- Guards the test button of a transformer relay, so that nobody trips the transformer by leaning on it, and keeps dirt off.
- Screws onto a male M10 × 1 thread, 7 mm long, that stands on a hexagon 14 across flats.
- The button inside is 8.5 mm across. Its top stands 40.5 mm above the hexagon's upper face.
- Taken off and put back by hand, without tools.
- Outdoors for decades, beside aluminium and plated brass.
- No pressure acts on it; the seal is elsewhere.
- 2,000 needed each year.

The button stands tall, so its guard is a long blind cap. C360 bar, turned and nickel plated, suits the deep bore and matches the fitting below it.

The cap is 43.5 mm long with a 2 mm end. Inside it is 41.5 deep, which leaves 1 mm over the button when the cap sits on the hexagon. The bore is 9 mm, the M10 × 1 tapping size, so one size of drill makes both the thread's core and the button's room. A common drill stops with its tip short of the floor and a flat-ended one finishes the bore: at full depth a 118° point, 2.7 mm long, would break through the 2 mm end. The button has 0.25 mm all round.

The thread is 8.5 mm deep, more than the 7 mm stud, so the cap seats on the hexagon before the thread runs out. At 12 mm outside, the wall is 1.5 mm along the bore and 1 mm outside the thread.

A band of 40 fine knurl teeth near the closed end gives the fingers a grip. The end's edge is chamfered 0.8 mm.

The part in build123d (millimetres):

```python
"""Test cap."""

from build123d import *

M10 = (10, 1)
TEST_CAP = (12, 43.5, M10, 8.5)
CAP_END, CAP_EDGE = 2, 0.8
KNURL, KNURL_TEETH, KNURL_DEEP = 8, 40, 0.2
UP = (Align.CENTER, Align.CENTER, Align.MIN)
DOWN = (Align.CENTER, Align.CENTER, Align.MAX)
FLIP = Rot(180, 0, 0)


def drill(d, depth):
    """A flat-ended hole down from each current location."""
    Cylinder(d / 2, depth, align=DOWN, mode=Mode.SUBTRACT)


def tap_drill(thread):
    return round(thread[0] - thread[1], 1)


def cap(d, length, thread, tapped, mouth=None):
    """A blind screw cap, knurled at its closed end."""
    with BuildPart() as part:
        Cylinder(d / 2, length, align=UP)
        chamfer(part.edges().group_by(Axis.Z)[-1], CAP_EDGE)
        with BuildSketch(Plane.XY.offset(length - KNURL)), PolarLocations(d / 2, KNURL_TEETH):
            RegularPolygon(KNURL_DEEP, 4)
        extrude(amount=KNURL - CAP_END, mode=Mode.SUBTRACT)
        with Locations(FLIP):
            drill(thread[0], tapped)
            drill(tap_drill(thread), length - CAP_END)
            if mouth:
                drill(*mouth)
    return part.part


result = cap(*TEST_CAP)
```
